Two folding drone blades are held between this part and a bridge bar above it, on 8 mm bolts 40 mm to each side of the rotor axis. Measured from the flat lid it stands on, a 19.96 mm pilot rises 4 mm and a 19 mm shaft head continues to 6 mm; four M4 threads lie on a 35 mm circle at 45°, each blade root with its 34 mm washers fills the height from 10.5 to 30.5 mm, and the bridge's underside at 30.5 mm has blind 6.1 mm holes, 2.5 mm deep and 14.5 mm from the axis, that must be located but left free to move up and down. The bolt heads are 13 mm across with flats 10 mm apart and 3.5 mm high, and must neither turn nor touch the lid; each bolt loads this part with up to 6.2 kN outward in spray, a root of 18.2 mm radius swings round it, and 1,600 are needed a year.

The bolt loads settle the material. Each eye has 6.2 mm of full bore left above the bolt head and the relief for its fillet, so 6.2 kN presses on it at 6,200/(8 x 6.2) = 125 MPa. Aluminium 7075-T6 carries that with room to spare. The part is milled in two set-ups, with pilot recess and pivot bores cut in the same one, so the blades stay centred on the shaft.

Pockets 10.2 mm wide and 3.8 mm deep stop the bolts from turning and keep their heads 0.3 mm off the lid. The 20 mm recess is 6.5 mm deep and clears the shaft head.

Two 12 mm posts end 0.4 mm below the bridge, so the bolts squeeze the washers and not the posts. Their 6 mm pins locate the bridge while it follows washer wear. The posts clear the swinging roots by 1.3 mm. Counterbores sink the four hub screws beside them.

The part in CadQuery (millimetres):

```python
"""Hub base."""

import math
import cadquery as cq

LEAD_IN = 0.4
PILOT_D = 20
PIVOT = 40
HUB_PCD, HUB_W, HUB_L, HUB_CORNER, HUB_TOP, HUB_BORE, HUB_RECESS, HUB_SCREW_SEAT = 35, 42, 45, 15, 13, 10, 6.5, 7
EYE_R, EYE_TOP, NECK_W, NECK_R = 11.5, 10.5, 18, 5.2
POST_X, POST_D = 14.5, 12
POST_PIN_D = 6
POST_PIN_H = 2.5
BRIDGE_FLOAT = 0.4
WASHER_T = 3
ROOT_T = 14
BRIDGE_FOOT = EYE_TOP + 2 * WASHER_T + ROOT_T
BOLT_D = 8
BOLT_POCKET_L, BOLT_POCKET_W, BOLT_POCKET_R, BOLT_SEAT = 14.5, 10.2, 2.2, 3.8  # keeps the bolt from turning
BOLT_FILLET = 0.5
CLEARANCE = {2: 2.2, 2.5: 2.9, 3: 3.4, 4: 4.5, 5: 5.5, 6: 6.6}
COUNTERBORE = {4: 7.6, 5: 9.2}


def polar(r, angle):
    return r * math.cos(math.radians(angle)), r * math.sin(math.radians(angle))


PIVOTS = [(PIVOT, 0), (-PIVOT, 0)]
POSTS, POST_TOP = [(POST_X, 0), (-POST_X, 0)], BRIDGE_FOOT - BRIDGE_FLOAT
HUB_SCREWS = [polar(HUB_PCD / 2, 45 + 90 * k) for k in range(4)]


def hub_pad(height):
    return cq.Workplane("XY").rect(HUB_W, HUB_L).extrude(height).edges("|Z").fillet(HUB_CORNER)


def hub_outline(height):
    neck = cq.Workplane("XY").rect(2 * PIVOT, NECK_W).extrude(height)
    eyes = cq.Workplane("XY").pushPoints(PIVOTS).circle(EYE_R).extrude(height)
    return (
        hub_pad(height)
        .union(neck)
        .union(eyes)
        .edges("|Z")
        .filter(lambda e: abs(abs(e.Center().y) - NECK_W / 2) < 0.01)
        .fillet(NECK_R)
    )


posts = cq.Workplane("XY").pushPoints(POSTS).circle(POST_D / 2).extrude(POST_TOP)
pins = (
    cq.Workplane("XY")
    .pushPoints(POSTS)
    .circle(POST_PIN_D / 2)
    .extrude(POST_TOP + POST_PIN_H)
    .faces(">Z")
    .edges()
    .chamfer(LEAD_IN)
)
hub = hub_outline(EYE_TOP).union(hub_pad(HUB_TOP)).union(posts).union(pins)

bore = cq.Workplane("XY").circle(HUB_BORE / 2).extrude(HUB_TOP)
pilot = cq.Workplane("XY").circle(PILOT_D / 2).extrude(HUB_RECESS)
pilot_lead_in = cq.Solid.makeCone(PILOT_D / 2 + LEAD_IN, PILOT_D / 2, LEAD_IN)
hub = hub.cut(bore).cut(pilot).cut(cq.Workplane(obj=pilot_lead_in))

bolt_holes = cq.Workplane("XY").pushPoints(PIVOTS).circle(BOLT_D / 2).extrude(EYE_TOP)
bolt_pockets = (
    cq.Workplane("XY")
    .pushPoints(PIVOTS)
    .rect(BOLT_POCKET_L, BOLT_POCKET_W)
    .extrude(BOLT_SEAT)
    .edges("|Z")
    .fillet(BOLT_POCKET_R)
)
hub = hub.cut(bolt_holes).cut(bolt_pockets)
for x, y in PIVOTS:
    relief = cq.Solid.makeCone(BOLT_D / 2 + BOLT_FILLET, BOLT_D / 2, BOLT_FILLET, pnt=cq.Vector(x, y, BOLT_SEAT))
    hub = hub.cut(cq.Workplane(obj=relief))

result = (
    hub.copyWorkplane(cq.Workplane("XY", origin=(0, 0, HUB_TOP)))
    .pushPoints(HUB_SCREWS)
    .cboreHole(CLEARANCE[4], COUNTERBORE[4], HUB_TOP - HUB_SCREW_SEAT)
)
```
